- Turns at up to 620 rpm to move a nut 50 mm, and passes the nut's thrust to one bearing.
- Datum: the bearing's rear face, on the axis; z runs forward.
- Bearing: 4 mm bore, 3 mm wide, inner ring 5.4 mm outside. It must hold the screw both ways.
- Drive: a blade 0.9 thick and 3 wide enters from the rear to z = 1.5. It may carry no thrust.
- Behind the bearing there is 0.6 mm of free depth, 6.4 mm wide.
- Nut: acetal, trapezoidal thread of 5 mm, 1.5 mm pitch, two starts, 3.6 mm minor diameter. Its thread begins at z = 4.5 with the nut back and z = 54.5 with it out; at least 8 mm must stay engaged.
- A blind hole closes over the tip at z = 64.6.
- Loads: 34 N each way, 41 mN m.
- Greased, indoors; 10,000 a year.

Length comes first. The tip may go no further than z = 64.6, and the nut wants all the thread it can get; 64 mm leaves 0.6 mm free and about 9 mm engaged.

Brass turns cleanly and runs well against acetal; for the rolled rim, the riveting grade CW608N is safer than CW617N. The two-start thread is chased on the bar, with a 3.4 mm core and a run-out 2.4 mm long behind it.

The journal is 4.003 mm for a light fit. A 5 mm shoulder meets the bearing from the front and takes the push. For the pull, the journal's hollow end is rolled outward to 4.8 mm over the inner ring. The rim stands only 0.35 mm proud, where a nut or clip would not fit into 0.6 mm.

A slot 1 mm wide and 1.8 deep takes the blade. Its 0.3 mm of spare depth keeps thrust off the gearbox. At the 3.3 mm run-out, 41 mN m makes about 6 MPa.

The model, in build123d:

```python
"""Lead screw. Along z from the bearing's rear face"""

import math
from build123d import *

LEAD_IN, EDGE_BREAK = 0.3, 0.1
RUN = 0.04  # play of the rim in the bearing's bore before it is rolled
SCREW_D, SCREW_L, SCREW_PITCH, STARTS, FLANK = 5, 64, 1.5, 2, 15
LEAD = SCREW_PITCH * STARTS
PITCH_D = SCREW_D - SCREW_PITCH / 2
SCREW_CORE = 3.4
SHOULDER_L, RUNOUT_L, RUNOUT_D = 0.8, 2.4, 3.3
BEARING_BORE = 4
BEARING_W = 3
JOURNAL_D = BEARING_BORE + 0.003  # k5
RIM_D, RIM_BORE, RIM_H = 4.8, 3.2, 0.35  # the journal's hollow end, rolled over the inner ring
SLOT_W = 1
SLOT_DEPTH = 1.8
DOWN = (Align.CENTER, Align.CENTER, Align.MAX)


def half_section(profile):
    """The section of a round piece, from its (radius, z) outline to the axis."""
    with BuildSketch(Plane.XZ) as section:
        Polygon((0, profile[0][1]), *profile, (0, profile[-1][1]), align=None)
    return section.sketch


def groove_width(d, play, opens):
    """The width of the trapezoidal groove at diameter d; it opens outward (1) or inward (-1)."""
    return SCREW_PITCH / 2 + play + opens * (d - PITCH_D) * math.tan(math.radians(FLANK))


def thread_turn(inner_d, outer_d, play, opens):
    inner, outer = (groove_width(d, play, opens) / 2 for d in (inner_d, outer_d))
    with BuildPart() as groove:
        with BuildLine():
            Helix(LEAD, LEAD, PITCH_D / 2)
        with BuildSketch(Plane.XZ):
            Polygon((inner_d / 2, -inner), (outer_d / 2, -outer), (outer_d / 2, outer), (inner_d / 2, inner), align=None)
        sweep(is_frenet=True)
    return groove.part


def journal_profile(rolled):
    """From the rim's end to the shoulder. Before it is rolled, the rim is a thin sleeve that leads the bearing on."""
    journal, pilot = JOURNAL_D / 2, (BEARING_BORE - RUN) / 2
    length = round(RIM_H * (RIM_D**2 - RIM_BORE**2) / (4 * pilot**2 - RIM_BORE**2), 1)
    rim = [(RIM_D / 2, -RIM_H), (RIM_D / 2, 0)] if rolled else [(pilot - EDGE_BREAK, -length), (pilot, LEAD_IN - length), (pilot, -EDGE_BREAK)]
    return rim + [(journal, 0), (journal, BEARING_W)]


rolled = True

neck_z, start = BEARING_W + SHOULDER_L, BEARING_W + SHOULDER_L + RUNOUT_L
major, neck = SCREW_D / 2, RUNOUT_D / 2
groove = thread_turn(SCREW_CORE, SCREW_D + 2 * EDGE_BREAK, 0, 1)
with BuildPart() as screw:
    revolve(half_section([(major, start), (major, SCREW_L - 2 * LEAD_IN), (major - 2 * LEAD_IN, SCREW_L)]), Axis.Z)
    with Locations(*[(0, 0, k * SCREW_PITCH) for k in range(2, math.ceil(SCREW_L / SCREW_PITCH) + 1)]):
        add(groove, mode=Mode.SUBTRACT)
    # hollow rim, journal, shoulder and run-out
    revolve(half_section([*journal_profile(rolled), (major, BEARING_W), (major, neck_z), (neck, neck_z), (neck, start)]), Axis.Z)
    Cylinder(RIM_BORE / 2, BEARING_W, align=DOWN, mode=Mode.SUBTRACT)
    # slot for the gearbox's blade
    with Locations((0, 0, SLOT_DEPTH)):
        Box(SLOT_W, 2 * SCREW_D, SLOT_DEPTH + BEARING_W, align=DOWN, mode=Mode.SUBTRACT)

result = screw.part
```
